- The visible front of the lowest of three stacked drawers in a hospital robot. There is no handle: the drawer springs out 10 mm and a hand takes the front by its edges.
- Datum: middle of the cabinet's underside; the cabinet's front plane is depth 0.
- The cabinet is 260 mm wide with R24 lower corners; the next drawer front begins at height 91.4.
- The tray's front wall stands 1.5 mm behind depth 0, in an opening 222 × 75 mm centred at height 43. M3 screws come through it from inside at (±98, 21) and (±98, 65).
- The drawer must be able to go 1.5 mm past its closed position before the front meets the cabinet.
- Loads: 150 N pull while locked, 20 N push to shut.
- Wiped with disinfectant; keep it light.
- 20 a year.

The front has to match the cabinet's outline and hide its opening, so it is a 260 × 90.2 mm plate, 6 mm thick, with R24 corners below and nearly sharp ones above. It leaves 0.8 mm to the next front.

Its back stands 1.5 mm ahead of the cabinet, for the over-travel, while the tray is 1.5 mm behind. A raised pad, 208 × 58 × 3 mm, bridges the two and passes freely into the opening.

The pad also gives depth for threads. ABS strips easily, so four M3 inserts are melted into 7 mm deep holes, with 2 mm of plastic left in front. A 150 N pull is 38 N on each if shared evenly.

Between the inserts I pocket the back by 182 × 52 mm down to a 2.5 mm skin, which saves about 63 g. A 20 N push in its middle bows the skin by about 0.3 mm at most.

At this volume it is routed from plate and painted.

CAD program (OpenSCAD, mm):

```openscad
// Bottom front, drawn flat, face down.
//
// y is the height above the cabinet's underside; z runs back from the visible face,
// which stands 7.5 ahead of the cabinet's front plane when shut.

$fn = 96;
eps = 0.01;

CAB_W = 260;
CAB_R = 24;
DRAWER_PITCH = 91;
FRONT_T = 6;
FRONT_GAP = 0.8;
FRONT_TOP_R = 18;
FRONT_PAD = [208, 58];
FRONT_PAD_T = 3;
INSERT_HOLE_L = 7;
FRONT_POCKET = [182, 52, 10];  // the tray's wall has a window of the same size behind it
FRONT_SKIN = 2.5;
TRAY_H = 70;
TRAY_Z = 8;
RAIL_Z = TRAY_Z + TRAY_H / 2;
FRONT_HOLES = [for (x = [-98, 98], z = [-22, 22]) [x, RAIL_Z + z]];

// Round holes from height z downwards.
module holes(z, points, d, depth) {
    for (p = points)
        translate([p[0], p[1], z - depth])
            cylinder(d = d, h = depth + eps);
}

module rounded_rectangle(w, h, r) {
    offset(r = r)
        square([w - 2 * r, h - 2 * r], center = true);
}

// A drawer front seen from behind, with its lower and upper corner radii.
module front_outline(low_r, high_r) {
    hull()
        for (side = [-1, 1]) {
            translate([side * (CAB_W / 2 - low_r), FRONT_GAP / 2 + low_r])
                circle(low_r);
            translate([side * (CAB_W / 2 - high_r), DRAWER_PITCH - FRONT_GAP / 2 - high_r])
                circle(high_r);
        }
}

which = "bottom";  // [bottom, middle, top]
FRONT_CORNERS = which == "bottom" ? [CAB_R, 0.5]
              : which == "middle" ? [0.5, 0.5]
              : [0.5, FRONT_TOP_R];

difference() {
    union() {
        linear_extrude(FRONT_T)
            front_outline(FRONT_CORNERS[0], FRONT_CORNERS[1]);
        translate([0, RAIL_Z, 0])
            linear_extrude(FRONT_T + FRONT_PAD_T)
                rounded_rectangle(FRONT_PAD[0], FRONT_PAD[1], 8);
    }
    translate([0, RAIL_Z, FRONT_SKIN])
        linear_extrude(FRONT_T + FRONT_PAD_T)
            rounded_rectangle(FRONT_POCKET[0], FRONT_POCKET[1], FRONT_POCKET[2]);
    holes(FRONT_T + FRONT_PAD_T, FRONT_HOLES, 4, INSERT_HOLE_L);
}
```
